Please design the cover that closes the underside of a 62 x 30 mm servo case and draws the heat out of its circuit board.

Take heights from the finished underside and x from the middle. The case ends in a flat face at 5.6. From it an oval lip reaches down to 2.6, with 13.1 mm radii round x = ±16. At the +x end the lead leaves through a notch in the face, 6.8 mm wide and 4 mm high, and the lip has a gap of 11.6 mm. A rubber strain relief fills the notch; its neck is 4.4 mm high, and the cover has to press it in. The lip presses on the board, whose underside is then at 1.8. Between board and cover lies a soft heat-conducting pad, 1 mm thick, that wants about 20% squeeze.

Four M2.5 x 8 socket screws, with heads 4.5 across and 2.5 high, enter the case at (±28, ±12.2) and need 5 mm of thread. Nothing may stand out below. A 0.7 mm O-ring cord on an oval of 14.1 mm radius keeps out splashes. Quantity: 1,500 a year.

Heat decides the material: 6061-T6, milled from plate on both sides and anodised.

The tray's floor is 1 mm thick. With the board's underside at 1.8, the pad has 0.8 mm left and is squeezed by the 20% it wants. The tray follows the case's lip with 0.05 mm of play all round, so the lip locates the cover and no dowels are needed.

The solid corners outside the oval take the screws. Counterbores 2.7 mm deep sink the 2.5 mm heads. That leaves 2.9 mm under each head and 5.1 mm of the screw in the case.

The O-ring's groove is 1 mm wide and 0.55 deep, so the cord is squeezed by 0.15 mm when the faces meet. At the lead's notch it bears on the neck of the strain relief instead, which the cover's flat rim squeezes from 4.4 to 4 mm. The groove passes inside the screw holes, which therefore need no seals of their own.

CAD program (FreeCAD, mm):

```python
"""Bottom cover."""

import FreeCAD as App
import Part
from FreeCAD import Vector

LENGTH, WIDTH, CORNER_R = 62, 30, 0.5
LOWER_JOINT = 5.6
OUTPUT_X = 16
SCREW_X, SCREW_Y, COUNTERBORE_D = 28, 12.2, 4.7
CASE_CLEARANCE = 2.9
BOTTOM_SCREW_SEAT = 2.7
LIP_R = 13.1
LIP_PLAY = 0.05
RING_R = 14.1
RING_GROOVE_WIDTH = 1
RING_GROOVE_DEPTH = 0.55
TRAY_FLOOR = 1
CASE_SCREWS = [(sx * SCREW_X, sy * SCREW_Y) for sx in (1, -1) for sy in (1, -1)]


def level(z):
    return Vector(0, 0, z)


def bore(x, y):
    """A stepped hole for a case screw."""
    counterbore = Part.makeCylinder(COUNTERBORE_D / 2, BOTTOM_SCREW_SEAT, Vector(x, y, 0))
    clearance = Part.makeCylinder(CASE_CLEARANCE / 2, LOWER_JOINT, Vector(x, y, 0))
    return counterbore.fuse(clearance)


def body():
    box = Part.makeBox(LENGTH, WIDTH, LOWER_JOINT, Vector(-LENGTH / 2, -WIDTH / 2, 0))
    corners = [e for e in box.Edges if e.BoundBox.ZLength > LOWER_JOINT / 2]
    return box.makeFillet(CORNER_R, corners)


def oval(radius, inner=None):
    """The outline of the tray and the ring groove; a band if it has an inner radius."""
    x = OUTPUT_X
    a, b = Vector(-x, -radius, 0), Vector(x, -radius, 0)
    c, d = Vector(x, radius, 0), Vector(-x, radius, 0)
    plan = Part.Face(Part.Wire([
        Part.LineSegment(a, b).toShape(),
        Part.Arc(b, Vector(x + radius, 0, 0), c).toShape(),
        Part.LineSegment(c, d).toShape(),
        Part.Arc(d, Vector(-x - radius, 0, 0), a).toShape(),
    ]))
    if inner:
        plan = plan.cut(oval(inner))
    return plan


def ring_groove():
    return oval(RING_R + RING_GROOVE_WIDTH / 2, RING_R - RING_GROOVE_WIDTH / 2)


cover = body()
# Tray, ring groove and screw holes
tray = oval(LIP_R + LIP_PLAY).translated(level(TRAY_FLOOR))
cover = cover.cut(tray.extrude(level(LOWER_JOINT - TRAY_FLOOR)))
groove = ring_groove().translated(level(LOWER_JOINT))
cover = cover.cut(groove.extrude(level(-RING_GROOVE_DEPTH)))
for x, y in CASE_SCREWS:
    cover = cover.cut(bore(x, y))

result = cover.removeSplitter()
Part.show(result)
```
